- Job: hold a two-cell pack crosswise on top of a small quadcopter's plate.
- Datum: plate top at the craft's centre; x across, y aft, z up.
- Pack: lies along x, and needs an opening of 15.2 (y) × 14.5 mm (z). It must not slip out sideways.
- Plate: a keyhole slot from y = −6 to 6.25. It is 3.3 wide, opening to 6.7 wide at y = −3.05 to 0.05 and 3.15 to 6.25. The corners of its front end and of the wide parts have a radius of 0.8. The ledges are 1.2 thick, with a 7.4 × 14 recess below them.
- A circuit board lies 4.5 below the plate top.
- A USB socket's shell begins at y = −11.2.
- Load: 19 N upward, from a 38 g pack in a 50 g knock.
- Fitted and removed by hand, without tools; outdoor use, 0 to 35 °C.
- 4,000 a year.

A snug, elastic opening keeps the pack from slipping sideways, and the holder must lock into a given slot, so one moulded TPU piece does both. The loop has 0.6 mm walls and is 9.8 mm wide: 19 N over two walls is 19 / 11.8 = 1.6 MPa.

Two T-lugs, each 2.8 mm long, drop through the wide parts of the slot and slide 3.1 mm forward. Their 6.4 mm heads sit 0.15 mm below the ledges, with a ramp to lead them in. The heads end 2.75 mm below the plate top, clear of the board.

A catch 0.6 mm deep drops into the rear opening, 0.15 mm from its end, and blocks the way back. The pack lies on it and keeps it down, except in an upward knock, when it pulls on the loop instead. To remove the empty holder, one tips it and pushes the raised tab on its front wall, which has a hollow for the fingertip.

The lug heads are soft and bend under load, so the 19 N pull needs a test. The floor bends too: the rear wall pulls with 9.5 N, 4.9 mm behind the rear lug, on a section 9.8 mm wide and 1.1 mm thick, which makes 46.6 / 1.98 = 24 MPa, far above the 1.6 MPa in the walls. Behind the foot, where the floor is only 0.6 mm thick, it is 9.5 × 1.7 / 0.588 = 27 MPa. With a modulus of about 50 MPa, usual for a soft TPU, the catch's end, 3.1 mm behind the lug, rises by about 9.5 × 3.1² × (3 × 4.9 − 3.1) / (6 × 50 × 1.09) = 3.2 mm. As drawn, the 0.6 mm catch therefore leaves the slot in the knock, and only friction under the ledges keeps the holder from sliding back. The foot must be made thicker than its 0.5 mm: with 2 mm, the same sum gives 0.25 mm. The catch must also be made deeper, about 1 mm, since the lugs' play and bending add to the lift. The test must then add a push to the rear.

The part in CadQuery (millimetres):

```python
"""Battery holder. It drops into the plate's keyhole and slides forward. The pack holds its catch down; empty, it is tipped forward and pushed back by its tab."""

import cadquery as cq

CORNER_R = 0.8  # corners of the lugs' heads and necks
LOCK_SLIDE = 3.1
LOCK_PLAY = 0.15
LOCK_LEDGE = 1.2
HOLDER_L, HOLDER_W, HOLDER_H, HOLDER_WALL, HOLDER_R, HOLDER_FOOT = 16.4, 9.8, 15.7, 0.6, 1.5, 0.5
TAB_BASE, TAB_FACE, TAB_H, TAB_POCKET = (9.6, 12.4), (5.2, 7), 1, (3.7, 5.6)
LUG_FRONT, LUG_NECK, LUG_HEAD, LUG_T, LUG_RAMP = -6, 3, 6.4, 1.4, (0.8, 0.4)  # two T-lugs under the holder's foot
LUG_L = LOCK_SLIDE - 2 * LOCK_PLAY
LUGS = [LUG_FRONT + LUG_L / 2 + k * 2 * LOCK_SLIDE for k in range(2)]
CATCH_W, CATCH_L, CATCH_H = 4.4, 1.8, 0.6  # drops into the slot's rear end

middle, front = HOLDER_FOOT + HOLDER_H / 2, HOLDER_L / 2
head, catch = -LOCK_LEDGE - LOCK_PLAY, LUGS[1] + LOCK_SLIDE + LUG_L / 2

inside = (
    cq.Workplane(origin=(0, 0, middle))
    .box(HOLDER_W, HOLDER_L - 2 * HOLDER_WALL, HOLDER_H - 2 * HOLDER_WALL)
    .edges("|X")
    .fillet(HOLDER_R - HOLDER_WALL)
)
foot = cq.Workplane().box(HOLDER_W, HOLDER_L - 2 * HOLDER_R - 1, HOLDER_FOOT, centered=(True, True, False))
holder = (
    cq.Workplane(origin=(0, 0, middle))
    .box(HOLDER_W, HOLDER_L, HOLDER_H)
    .edges("|X")
    .fillet(HOLDER_R)
    .cut(inside)
    .union(foot)
)

lugs = (  # the lugs' heads
    cq.Workplane(origin=(0, 0, head))
    .pushPoints([(0, y) for y in LUGS])
    .rect(LUG_HEAD, LUG_L)
    .extrude(-LUG_T)
    .edges("|Z")
    .fillet(CORNER_R)
)
for y in LUGS:  # their lead-in
    ramp = (
        cq.Workplane("YZ", origin=(0, y - LUG_L / 2, head))
        .polyline([(0, 0), (0, -LUG_RAMP[1]), (LUG_RAMP[0], 0)])
        .close()
        .extrude(LUG_HEAD / 2, both=True)
    )
    lugs = lugs.cut(ramp)
necks = (  # their necks
    cq.Workplane()
    .pushPoints([(0, y) for y in LUGS])
    .rect(LUG_NECK, LUG_L)
    .extrude(head - LUG_T)
    .edges("|Z")
    .fillet(CORNER_R)
)
holder = holder.union(lugs.union(necks))

hook = (
    cq.Workplane("YZ", origin=(0, catch, 0))
    .polyline([(0, 0), (-CATCH_L, 0), (-CATCH_H, -CATCH_H), (0, -CATCH_H)])
    .close()
    .extrude(CATCH_W / 2, both=True)
)
tab = (  # raised tab on the front wall
    cq.Workplane("XZ", origin=(0, -front, middle))
    .rect(*TAB_BASE)
    .workplane(offset=TAB_H)
    .rect(*TAB_FACE)
    .loft()
)
bar = (
    cq.Workplane("YZ", origin=(0, -front, middle))
    .ellipse(0.7 * TAB_H, TAB_POCKET[1] / 3)
    .extrude(TAB_POCKET[0] / 2, both=True)
)
hollow = (  # its finger hollow, with a rounded bar across
    cq.Workplane("YZ", origin=(0, -front - TAB_H / 2, middle))
    .rect(TAB_H, TAB_POCKET[1])
    .extrude(TAB_POCKET[0] / 2, both=True)
    .cut(bar)
)

result = holder.union(hook).union(tab).cut(hollow)
```
